A robot's upper back has a sunk field round its emergency stop button, and we need the silver shield that fills it. Take the button's centre as the datum, z up.

The field is a pointed shape with a straight top: 62 mm above the datum at the top, where it is 178 mm wide, and down to a tip 187 mm below. Its floor follows the back's curve, 7 mm under the surrounding skin. The shield's face should lie 4.5 mm under that skin.

The button's head is 30 mm across and travels 4 mm. Two guide sleeves of 12.7 mm stand 22 mm to each side, 10 mm below the datum, and end under the field's floor. In line with them, two 10.5 mm bosses on the back of the button's pad dip through the shield when it is pressed. The floor has pilots for 2.9 mm tapping screws 26 mm to each side, 34 mm below. A palm-sized triangular pad on the button reaches from 49 mm below to 46 mm above and is 84 mm wide near its bottom. 600 a year.

The depths leave 2.5 mm between the floor and the wanted face, so the shield is 2.4 mm thick with 0.1 mm to spare. It bears on the floor almost all over and needs no ribs. It is injection moulded in ABS and painted silver. As a piece of its own it gets a clean colour edge without masking the white back.

The outline is 0.4 mm smaller than the field all round, and its edges have 1 degree of draft.

A 34 mm hole clears the button's head by 2 mm all round. A slot of 57.7 x 13.7 mm runs across it for the pad's two bosses, with 1.6 mm of play at each side.

Only two screws hold it, because the field's edge already keeps it from shifting. Both lie under the pad, so no head shows. Their heads bear on small flats cut into the curved face.

CAD program (CadQuery, mm):

```python
"""Back shield, in the robot's axes: z up from the ground, y to the rear. The button's centre lies at x = 0, z = 1160."""

import math
import cadquery as cq

WALL = 2.5
SEAM = 0.4
TAPE = 0.1
DRAFT = 1.0
CLEAR = 3.4  # clearance holes
AXIS_Y = 56
TORSO = [(825, 80, -132, -30, 2.5, -82), (870, 90, -148, 10, 2.5, -56), (912, 98, -151, 47, 2.5, -28), (975, 110, -144, 77, (2.5, 2.6), 12), (1040, 124, -130, 107, (2.5, 2.9), 47),
         (1075, 130, -121, 120, (2.5, 3.0), AXIS_Y), (1122, 136, -108, 132, (2.5, 3.1), AXIS_Y), (1175, 134, -88, 138, (2.5, 3.2), AXIS_Y), (1284, 124, -66, 136, (2.5, 3.2), AXIS_Y)]
TORSO_END = 66
SHIELD, SHIELD_TOP = [(0, 1295), (72, 1272), (89, 1218), (86, 1160), (77, 1100), (60, 1035), (41, 993), (0, 973)], 1222  # its outline, which is cut off straight
SHIELD_SUNK = 4.5
STOP_Z = 1160
STOP_HOLE = 34
GUIDE_X, GUIDE_Z = 22, 1150
GUIDE_D = 12.7
SHIELD_SCREWS = [(s * 26, 127.3, 1126) for s in (1, -1)]  # under the stop pad
UP = (0, 0, 1)
FRONT = (0, -1, 0)
REAR = (0, 1, 0)
UPRIGHT = cq.Plane((0, 0, 0), xDir=UP, normal=FRONT)


def tan(degrees):
    return math.tan(math.radians(degrees))


def lengths(points):
    """How far along the line through points each of them lies."""
    run = [0]
    for a, b in zip(points, points[1:]):
        run.append(run[-1] + math.dist(a, b))
    return run


def section(x, y0, y1, z0, z1, n, mid, slope):
    """The outline across X at x: y0 to y1 wide at height mid, z0 to z1 high. n: 2 an ellipse, 3 full; (above, below). Both halves lean in from mid by slope."""
    y, half, edges = (y0 + y1) / 2, (y1 - y0) / 2, []
    for high, power in zip((z1 - mid, z0 - mid), n):
        lean = min(slope * abs(high), 0.6 * half)
        turns = [k * math.pi / 400 for k in range(401)]
        rise = [abs(math.sin(t)) ** (2 / power) if 0 < k < 400 else 0 for k, t in enumerate(turns)]
        fine = [(y + (half - lean * r) * math.copysign(abs(math.cos(t)) ** (2 / power), math.cos(t)), mid + high * r) for t, r in zip(turns, rise)]
        run = lengths(fine)
        points = [fine[0]]
        for k in range(1, 12):
            s = run[-1] * k / 12
            i = max(j for j, r in enumerate(run) if r <= s)
            points.append([a + (b - a) * (s - run[i]) / (run[i + 1] - run[i]) for a, b in zip(fine[i], fine[i + 1])])
        points.append(fine[-1])
        ways = [cq.Vector(0, -lean, way * high).normalized() * (run[-1] / 12) for way in (1, -1)]
        edges.append(cq.Edge.makeSpline([cq.Vector(x, *p) for p in points], tangents=ways, parameters=list(range(13)), scale=False))
    return cq.Wire.assembleEdges(edges)


def domed(row, depth):
    """Rows that close an end over depth."""
    x, y0, y1, z0, z1, n, mid = row
    return [(x + depth * (1 - math.sqrt(1 - f * f)), y0 * f, y1 * f, mid + (z0 - mid) * f, mid + (z1 - mid) * f, n, mid) for f in (0.12, 0.2, 0.3, 0.4, 0.5, 0.6, 0.7, 0.8, 0.87, 0.93, 0.97, 0.99, 1)]


def even(rows):
    """Rows at even steps, on curves that pass through the given ones and never overshoot them."""
    flat = [(*r[:5], *(r[5] if isinstance(r[5], tuple) else (r[5], r[5])), r[6]) for r in rows]
    steps = [math.hypot(b[0] - a[0], max(abs(v - u) for u, v in zip(a[1:5], b[1:5]))) for a, b in zip(flat, flat[1:])]
    rates = [[(v - u) / h for u, v in zip(a, b)] for a, b, h in zip(flat, flat[1:], steps)]
    slopes = [rates[0], *([2 * p * q / (p + q) if p * q > 0 else 0 for p, q in zip(a, b)] for a, b in zip(rates, rates[1:])), rates[-1]]
    out, count = [], min(max(round(sum(steps) / 15), 8), 28)
    for i in range(count):
        s, k = i * sum(steps) / (count - 1), 0
        while k < len(steps) - 1 and s > steps[k]:
            s, k = s - steps[k], k + 1
        t, h = s / steps[k], steps[k]
        r = [(1 + 2 * t) * (1 - t) ** 2 * a + t * (1 - t) ** 2 * h * p + t * t * (3 - 2 * t) * b + t * t * (t - 1) * h * q for a, b, p, q in zip(flat[k], flat[k + 1], slopes[k], slopes[k + 1])]
        out.append((*r[:5], (r[5], r[6]), r[7]))
    return out


def laid(rows, depth=0.0, end=None):
    """Even rows, sunk by depth under the skin; end: the depth of the dome that closes them."""
    rows = [(x, -half, half, z0, z1, n, mid) for x, half, z0, z1, n, mid in rows]
    if end:
        rows = rows[:-1] + domed(rows[-1], -end)[::-1]
    rows, out = even(rows), []
    for k, row in enumerate(rows):
        a, b = rows[max(k - 1, 0)], rows[min(k + 1, len(rows) - 1)]
        leans = [math.atan2((b[i] - a[i]) * way, b[0] - a[0]) for i, way in ((2, 1), (3, -1), (4, 1))]
        shift = depth * sum(map(math.sin, (leans[0], *leans))) / 4
        half, low, high = ((depth - shift * math.sin(lean)) / math.cos(lean) for lean in leans)
        out.append((row[0] + shift, row[1] + half, row[2] - half, row[3] + low, row[4] - high, *row[5:]))
    return out


def standing(rows):
    return [(z, half, -rear, -front, n, -seam) for z, half, front, rear, n, seam in rows]


def torso_body(depth=0.0, draft=1.5):
    """The smooth torso; with depth, what lies so far under its skin."""
    rows = standing(TORSO)
    skin = laid(rows, end=TORSO_END)
    near = [(skin[max(k - 1, 0)], skin[min(k + 1, len(skin) - 1)]) for k in range(len(skin))]
    steep = [min(math.hypot(1, (b[2] - a[2]) / (b[0] - a[0])), 4) for a, b in near]
    wires = [section(*r, tan(draft) * s).moved(UPRIGHT.location) for r, s in zip(laid(rows, depth, TORSO_END), steep)]
    return cq.Workplane(obj=cq.Solid.makeLoft(wires))


def pin(point, way, d, length, draft):
    """A round post from point along way, which widens by its draft."""
    return cq.Solid.makeCone(d / 2, d / 2 + length * tan(draft), length, cq.Vector(*point), cq.Vector(*way))


def both(points):
    """Half an outline and its mirror image."""
    return [*points, *((-a, b) for a, b in points[-2:0:-1])]


def loop(points, grow):
    """The points of a smooth closed clockwise outline, moved out by grow."""
    line = cq.Edge.makeSpline([cq.Vector(*p) for p in points], periodic=True)
    ways = [line.tangentAt(u, mode="parameter") for u in lengths(points)]
    return [(x - grow * way.y, y + grow * way.x) for (x, y), way in zip(points, ways)]


def oblong(across, along, radius, grow=0.0):
    return cq.Sketch().rect(across + 2 * grow, along + 2 * grow).vertices().fillet(radius + grow).reset()


# the shield's outline, which widens to the rear
patch = (
    cq.Workplane("XZ", origin=(0, 50, 0))
    .spline(loop(both(SHIELD), -SEAM), periodic=True, makeWire=True)
    .workplane(offset=-100)
    .spline(loop(both(SHIELD), -SEAM + 100 * tan(DRAFT)), periodic=True, makeWire=True)
    .loft(ruled=True)
)
under_top = (
    cq.Workplane("XY")
    .box(400, 200, 400, centered=(True, True, False))
    .translate((0, 0, -400))
    .rotate((0, 0, 0), (1, 0, 0), DRAFT)
    .translate((0, 120, SHIELD_TOP - SEAM))
)
patch = patch.intersect(under_top)

# for the button's head and the pad's two bosses
slot = (GUIDE_D + 1, 2 * GUIDE_X + GUIDE_D + 1, GUIDE_D / 2)
bosses = (
    cq.Workplane("ZX", origin=(0, 115, GUIDE_Z))
    .placeSketch(oblong(*slot), oblong(*slot, grow=30 * tan(DRAFT)).moved(cq.Location(cq.Vector(0, 0, 30))))
    .loft(ruled=True)
)
screws = (
    cq.Workplane("ZX", origin=(0, 100, 0))
    .pushPoints([(z, x) for x, _, z in SHIELD_SCREWS])
    .circle(CLEAR / 2)
    .extrude(60)
)
patch = patch.cut(cq.Workplane(obj=pin((0, 115, STOP_Z), REAR, STOP_HOLE, 30, DRAFT))).cut(bosses).cut(screws)

skin = torso_body(SHIELD_SUNK)
for seat in SHIELD_SCREWS:
    skin = skin.cut(cq.Workplane(obj=pin(seat, REAR, 6.4, 5, 3)))

result = skin.intersect(patch).cut(torso_body(SHIELD_SUNK + WALL - TAPE))
```
